The spray pipe of a panel washer hangs from two frame rails by cross members, one near each end. Datum: midway between the rails, at their underside.

- Rails: 25 wide, centred at x ±100, each with one M6 screw from below on its centreline.
- Riser: an upright stainless tube, Ø14, passes through the middle and is fixed there for good.
- Load: a hand may push sideways, along x, with 100 N on the fittings at the riser's top, 138 above the datum. The pipe's own weight is small.
- Constant spray from below.
- Two per machine.

The push tips the riser with 100 × 0.14 = 14 N m, and half of that, 7 N m, goes out to each side. The moment is greatest at the riser and falls to nothing at the screws, so the plate's width follows it: 30 mm in the middle, tapering to 18 at x ±60 and parallel from there.

In 4 mm sheet the narrowest metal beside the riser's hole is 15.7 mm, which gives 167 MPa even if the weld adds nothing. At x 60 it is 58 MPa. Both are under the yield of 304, about 205. In 3 mm the middle would pass it.

Stainless also suits the weld to the riser and the spray. The piece is a flat laser blank, 224 long, with a 14.3 hole that lets the tube slide through before welding and two 6.6 holes for the screws.

The part in build123d (millimetres):

```python
"""Pipe bridge. Widest round the riser, where it is bent most.
Its underside is on z = 0; the rails' underside, the brief's datum, is on its top, at z = 4."""

from build123d import *

CLEAR = {4: 4.5, 5: 5.5, 6: 6.6, 8: 9}
RAIL_X = 100
RISER_D = 14
BRIDGE_W, BRIDGE_L, BRIDGE_END, BRIDGE_WAIST, BRIDGE_T, BRIDGE_R = 224, 30, 18, 60, 4, 4

side = [(-BRIDGE_W / 2, -BRIDGE_END / 2), (-BRIDGE_WAIST, -BRIDGE_END / 2), (-BRIDGE_L / 2, -BRIDGE_L / 2)]
side += [(-x, y) for x, y in side[::-1]]
with BuildPart() as bridge:
    with BuildSketch() as outline:
        Polygon(*side, *[(-x, -y) for x, y in side], align=None)
        fillet([v for v in outline.vertices() if abs(v.X) > BRIDGE_WAIST + 1], BRIDGE_R)
        Circle(RISER_D / 2 + 0.15, mode=Mode.SUBTRACT)
        with GridLocations(2 * RAIL_X, 0, 2, 1):
            Circle(CLEAR[6] / 2, mode=Mode.SUBTRACT)
    extrude(amount=BRIDGE_T)

result = bridge.part
```
